A toy robot's hand has one fixed, hooked finger and needs a thumb that a child opens and closes. It must stay where it is left and at most hold a 1 g dart. The hand is clear red and lit from inside, and the thumb should glow with it.

Datum: the pivot's middle, z along the pivot, y up towards the wrist; mm. The pivot is a 3 mm steel pin, 18 long, fixed in the hand. The hand's cheeks stand at z = ±5.55. An O-ring, 3 bore and 1 thick, sits on the pin against the −z cheek and wants 0.25 of squeeze. Above the pivot's middle there is 3.5 of room. The finger's tip faces the thumb at x = −2, y = −20 to −24. Travel is 45 degrees one way and 37 the other. 100,000 a year.

To glow with the hand, the thumb is injection moulded in the same kind of clear red polycarbonate, which also stands being bent by a child.

It is a short hook: a hub round the pin, then a curved finger to a blunt tip 15 mm below the pivot, 3.2 mm thick with rounded corners. It is 11 mm wide, which leaves 0.05 mm to each cheek. Both sides taper by 2 degrees from the middle, so the mould parts there and the pin's hole is formed from both ends. The hole is 3.2 mm in the middle and slightly wider outwards.

Friction holds the pose. On the −z side the hub is cut back to z = −4.85, which leaves 0.7 mm to the cheek while the thumb stands in the middle. But the 1 mm ring pushes the thumb 0.05 mm over, against the +z cheek, so the gap grows to 0.75 mm and the squeeze is the 0.25 mm asked for. A cut to z = −4.8 would allow for the middle only: pushed over, the thumb would leave 0.8 mm and a squeeze of 0.2 mm, 0.05 mm short. The ring needs no groove, because the pin centres it.

The part in build123d (millimetres):

```python
"""Thumb."""

import math
from itertools import accumulate
from build123d import *

DRAFT = 1
RIB_DRAFT = 0.75
PLAY = 0.1  # a side, where a piece is trapped
THUMB_HALF = 5.5
THUMB_PIN, THUMB_RING, THUMB_SQUEEZE = (3, 18), (3, 1), 0.25
THUMB = [(-2.9, 2.9, 2.8), (-2.9, -3, 2), (1.6, -8, 4), (2, -15, 1.3), (5.2, -15, 1.3), (6, -6, 8), (2.9, -1, 3), (2.9, 2.9, 2.8)]
SUB = Mode.SUBTRACT


def lean(length, draft):
    return abs(length) * math.tan(math.radians(draft))


def outline(points, z=0, inset=0, smooth=False):
    """A closed wire through corners (x, y, radius), or a smooth one, moved in by inset."""
    spots = [Vector(p[0], p[1], z) for p in points]
    turn = math.copysign(1, sum(a.cross(b).Z for a, b in zip(spots, spots[1:] + spots[:1])))
    corners = []
    for k, p in enumerate(points):
        a, b = (spots[k] - spots[k - 1]).normalized(), (spots[(k + 1) % len(spots)] - spots[k]).normalized()
        spot = spots[k] + Vector(0, 0, turn).cross(a + b) * (inset / ((a + b).length if smooth else 1 + a.dot(b)))
        r = max(p[2] - inset * turn * math.copysign(1, a.cross(b).Z), 0.1) if len(p) > 2 and p[2] else 0
        reach = r * math.tan(math.radians(a.get_angle(b) / 2))
        corners.append((spot - a * reach, spot + (b - a).normalized() * (math.hypot(r, reach) - r), spot + b * reach) if r else (spot,))
    if smooth:
        steps = accumulate((b - a).length ** 0.7 for a, b in zip(spots, spots[1:] + spots[:1]))
        return Wire([Edge.make_spline([c[0] for c in corners], periodic=True, parameters=[0, *steps])])
    edges = []
    for here, after in zip(corners, corners[1:] + corners[:1]):
        edges += [Edge.make_three_point_arc(*here)] if len(here) == 3 else []
        edges.append(Edge.make_line(here[-1], after[0]))
    return Wire(edges)


def prism(points, z0, z1, draft=DRAFT, inset=0, smooth=False):
    """An outline drawn from z0 to z1. It narrows on the way by its draft, or widens if that is negative."""
    return Solid.make_loft([outline(points, z0, inset, smooth), outline(points, z1, inset + lean(z1 - z0, draft), smooth)], ruled=True)


def oblong(x0, x1, y0, y1, r=0):
    return [(x0, y0, r), (x1, y0, r), (x1, y1, r), (x0, y1, r)]


def slab(x0, x1, y0, y1, z0, z1, draft=DRAFT, r=0, inset=0):
    return prism(oblong(x0, x1, y0, y1, r), z0, z1, draft, inset)


def rod(d, z0, z1, at=(0, 0), draft=RIB_DRAFT):
    """A round boss or pin, d across at z0."""
    start = Plane((*at, z0), x_dir=(0.8, 0.6, 0), z_dir=(0, 0, z1 - z0))
    return Solid.make_cone(d / 2, d / 2 - lean(z1 - z0, draft), abs(z1 - z0), start) if draft else Solid.make_cylinder(d / 2, abs(z1 - z0), start)


FAR = 60  # beyond any shell


def drill(*holes):
    add([h for group in holes for h in ([group] if isinstance(group, (Solid, Compound)) else group)], mode=SUB)


with BuildPart() as thumb:
    add([prism(THUMB, 0, side * THUMB_HALF, 2) for side in (-1, 1)])
    drill([rod(THUMB_PIN[0] + 2 * PLAY, 0, side * FAR, draft=-RIB_DRAFT) for side in (-1, 1)])
    drill(slab(-5, 5, -3.2, 5, THUMB_RING[1] - THUMB_SQUEEZE - THUMB_HALF - 2 * 0.05, -FAR, -RIB_DRAFT))  # room for the O-ring that keeps it set, and pushes it against the other cheek

result = thumb.part
```
